- Two per toy quadcopter, 400,000 a year: one at each end of the battery.
- Each takes up the battery's lengthwise play and cushions it in a crash. The battery weighs 8.8 g and is a soft pouch; falls are from 1.5 m.
- Datum: underside of the battery, on its centre line.
- Gap between the battery's end and the wall that faces it: 1.4 mm at both ends.
- Front end: face 17 mm wide and 7 mm high with rounded edges. The wall reaches 6.0 mm above the datum.
- Rear end: circuit 15.6 mm wide, from 0.2 to 6.5 mm above the datum. The wall reaches only 4.2 mm, since the leads pass over it.
- The pads must stay with the battery when a child slides it out.

One pad for both ends avoids mix-ups, so the tighter rear end sets its size. Between the circuit's lower edge at 0.2 mm and the wall's top at 4.2 mm there are 4 mm of height. The width of 15 mm leaves 0.3 mm at each side of the 15.6 mm circuit. The front face has room for the same piece.

The pad is 2 mm thick in a 1.4 mm gap, a squeeze of 30%. That holds the battery without play, allows for cells that vary in length, and leaves the foam some travel for a crash. The 60 mm² of contact spreads the blow over the soft pouch.

It is cut on a steel-rule die from self-adhesive foam sheet, so it stays on the battery. The corners have a 0.5 mm radius.

The model, in CadQuery:

```python
"""Battery pad. Self-adhesive foam, stuck on one end of the cell: it takes up the play and cushions a crash.

Drawn lying flat and centred, not from the brief's datum: x is its width, y its height on the battery, and z = 0 the face that sticks to the battery.
"""

import cadquery as cq

PAD = (15, 4, 2)
PAD_R = 0.5

result = (
    cq.Workplane("XY")
    .rect(*PAD[:2])
    .extrude(PAD[2])
    .edges("|Z")
    .fillet(PAD_R)
)
```
